An excavator's arm is a welded box. This piece is its upper wall, and works in tension when the arm lifts.

Measured from the arm's main pin, out along the arm and up from it:
- The two side plates stand 148 mm apart inside.
- Their upper edge rises from a 70 mm radius round the main pin, turns round an 80 mm radius centred 98 out and 327 up, then runs straight to a 55 mm radius centred 1,480 out and 45 up.
- Tension: up to 120 kN when the arm cylinder lifts against its relief.
- A cross boss of 100 mm diameter lies inside the box, 1,358 out and 15 up. Its grease nipple points squarely at this wall and must be reached from outside.
- The main pin's boss, also 100 mm, must stay clear.

Two a year, outdoors, painted after welding.

Tension sets the thickness. A strip 148 mm wide and 8 mm thick carries 120 kN at 101 MPa, under a third of S355's yield. The grade doesn't help the welds against fatigue: a lengthwise fillet made by hand stands a range of about 90 MPa two million times, and so 101 MPa about 1.4 million times. Only lifts against the relief load it that far.

It is laser-cut flat and rolled to one bend of about 88°, between a short flat of 341 mm and a long one of 1,410 mm. One strip round the shoulder avoids a cross weld at the bend, right in the tension path.

The strip lies 6 mm inside the side plates' edges. That ledge takes a fillet weld along each side from outside, with no edge preparation. By the main pin it still passes 6 mm clear of the boss.

A 30 mm hole faces the nipple, wide enough for a grease gun's nose. Even if the full 120 kN reached the hole, the remaining 118 × 8 mm would see 127 MPa.

The model, in CadQuery:

```python
"""Arm back. The grease gun reaches the cross boss, on which the rocker turns, through the hole in this wall.

The origin is the main pin's axis; x runs out along the arm and y down, so heights above the pin are negative.
"""

import math
import cadquery as cq

GUN_HOLE = 30
BOX_SIDE_T = 6
BOX_FLANGE_T = 8
BOX_LIP = 6
ARM_HALF = 80
ARM_ROOT = (0, 0, 70)
ARM_SHOULDER = (98, -327, 80)
ARM_NOSE = (1480, -45, 55)
ROCKER_PIVOT = (1358, -15)


def polar(radius, angle):
    return cq.Vector(radius * math.cos(math.radians(angle)), radius * math.sin(math.radians(angle)))


def heading(v):
    return math.degrees(math.atan2(v.y, v.x))


def tangent(a, b):
    """The ends of the straight edge from circle a to circle b; a positive radius lies on its left."""
    span = cq.Vector(b[0] - a[0], b[1] - a[1])
    right = polar(1, heading(span) - math.degrees(math.asin((b[2] - a[2]) / span.Length)) - 90)
    return cq.Vector(*a[:2]) + right * a[2], cq.Vector(*b[:2]) + right * b[2]


def inset(circles, by):
    return [(x, y, r - by) for x, y, r in circles]


def make_box_flange(circles, half, t=BOX_FLANGE_T):
    """A box girder's flange, a lip inside the side plate's edge along these three circles."""
    root, shoulder, nose = inset(circles, BOX_LIP)
    a, b = tangent(root, shoulder)
    c, d = tangent(shoulder, nose)
    root, shoulder, nose = inset(circles, BOX_LIP + t)
    e, f = tangent(root, shoulder)
    g, h = tangent(shoulder, nose)
    return (
        cq.Workplane("XY")
        .moveTo(a.x, a.y)
        .lineTo(b.x, b.y)
        .tangentArcPoint(c, relative=False)
        .lineTo(d.x, d.y)
        .lineTo(h.x, h.y)
        .lineTo(g.x, g.y)
        .tangentArcPoint(f, relative=False)
        .lineTo(e.x, e.y)
        .close()
        .extrude(half - BOX_SIDE_T, both=True)
    )


ARM_BACK_LINE = tangent(ARM_SHOULDER, ARM_NOSE)
ROCKER_NIPPLE = heading(ARM_BACK_LINE[1] - ARM_BACK_LINE[0]) - 90
ROCKER_DEEP = (ARM_BACK_LINE[0] - cq.Vector(*ROCKER_PIVOT)).dot(polar(1, ROCKER_NIPPLE))

gun_plane = cq.Plane(
    origin=cq.Vector(*ROCKER_PIVOT) + polar(ROCKER_DEEP, ROCKER_NIPPLE),
    xDir=polar(1, ROCKER_NIPPLE + 90),
    normal=polar(1, ROCKER_NIPPLE),
)
gun_hole = cq.Workplane(gun_plane).circle(GUN_HOLE / 2).extrude(-ROCKER_DEEP)

result = make_box_flange([ARM_ROOT, ARM_SHOULDER, ARM_NOSE], ARM_HALF).cut(gun_hole)
```
